If both chambers of the dryer were drawn forward together, the cabinet would tip. An upright rod carries two cams that block one chamber or the other, and a lever turns it by half a turn with a finger.

Take heights from the underside of the lower guide rail. The rod turns in 10.5 mm holes in two rails, each 3 mm thick, at 0 and 538 mm. The lower cam, 3 mm thick, sits with its top at −2 mm. It can only go on from below, after the lower chamber is in, and must come off again. The upper cam, also 3 mm, has its top at 537.5 mm. The lever, 5 mm thick, lies on the upper rail and carries the rod; both stay on for good. The cams must keep pointing opposite ways.

The frame is welded, so the rails' spacing varies slightly. Someone may tug at a blocked chamber. The place can get wet. 150 a year.

Bright 304 bar of 10 mm already has the finish and size to turn in the rails' holes, with 0.5 mm of play for a welded frame. It is cut to 552 mm and faced, and only its ends are worked.

Cams and lever must not slip round, so both ends have milled flats. The upper end has two, 8 mm apart. The lower end has only one, 4 mm from the axis on the side to which the lower cam points. With two alike, that cam would also go on half a turn wrong, and then one position of the lever would free both chambers and the cabinet could tip. The cam's designer is asked for a D-shaped hole in the lower cam to match: 10.2 mm across, with its flat 4.1 mm from the axis, also on the side to which the cam points. So it fits only one way, and even turned over it points the same way. All the flats are parallel, so the cams stay opposed. The upper cam must be welded on pointing away from the lower flat, since the lower cam can't be turned to suit it.

The lower flat is 2.8 mm long, a little less than the cam's 3 mm. An M5 screw and washer therefore clamp the cam against the shoulder before the washer meets the rod's end. The shoulder lies on one side only, so the washer can tilt by the 0.2 mm that are left. That moves the cam's rim, 20 mm from the axis, by less than 0.5 mm, and the rail is 2 mm away. The thread is 10 mm deep and leaves 1.5 mm of steel to the flat.

The upper flats are 15 mm long, while cam, rail and lever together take up 11.5 mm. The other 3.5 mm let both be set to the real frame before they are welded on.

A tug on a chamber loads a cam close beside a rail, so the long rod hardly bends.

The model, in OpenSCAD:

```openscad
// Lock rod, upright. z = 0 at its lower end, 4.8 mm below the underside of the lower guide rail.

$fn = 96;

CHAMBER_Z = [1363, 825];  // window centres, upper and lower
LOCK_D = 10;
LOCK_FLATS = 8;  // across the two upper flats; the single lower one lies half of this from the axis
LOCK_ENDS = [2.8, 15];  // the flats' lengths: the lower cam is screwed to its shoulder; upper cam and lever are welded on to suit the frame
LOCK_L = CHAMBER_Z[0] - CHAMBER_Z[1] + 14;
eps = 0.01;

// A hole up from z = 0.
module drill(d, depth) {
    translate([0, 0, -eps])
        cylinder(d = d, h = depth + eps);
}

// Blind thread, with the tap drill two pitches deeper.
module tap(d, pitch, depth) {
    drill(d, depth);
    drill(d - pitch, depth + 2 * pitch);
}

// A box between the limits x, y and z.
module block(x, y, z) {
    translate([x[0], y[0], z[0]])
        cube([x[1] - x[0], y[1] - y[0], z[1] - z[0]]);
}

difference() {
    cylinder(d = LOCK_D, h = LOCK_L);
    // One flat below, on the side to which the lower cam points, so that it fits only one way
    block([-LOCK_D, -LOCK_FLATS / 2], [-LOCK_D, LOCK_D], [-eps, LOCK_ENDS[0]]);
    // Two above; the upper cam is welded on pointing to +x
    for (s = [0, 1])
        mirror([s, 0, 0])
            block([LOCK_FLATS / 2, LOCK_D], [-LOCK_D, LOCK_D], [LOCK_L - LOCK_ENDS[1], LOCK_L + eps]);
    tap(5, 0.8, 10);
}
```
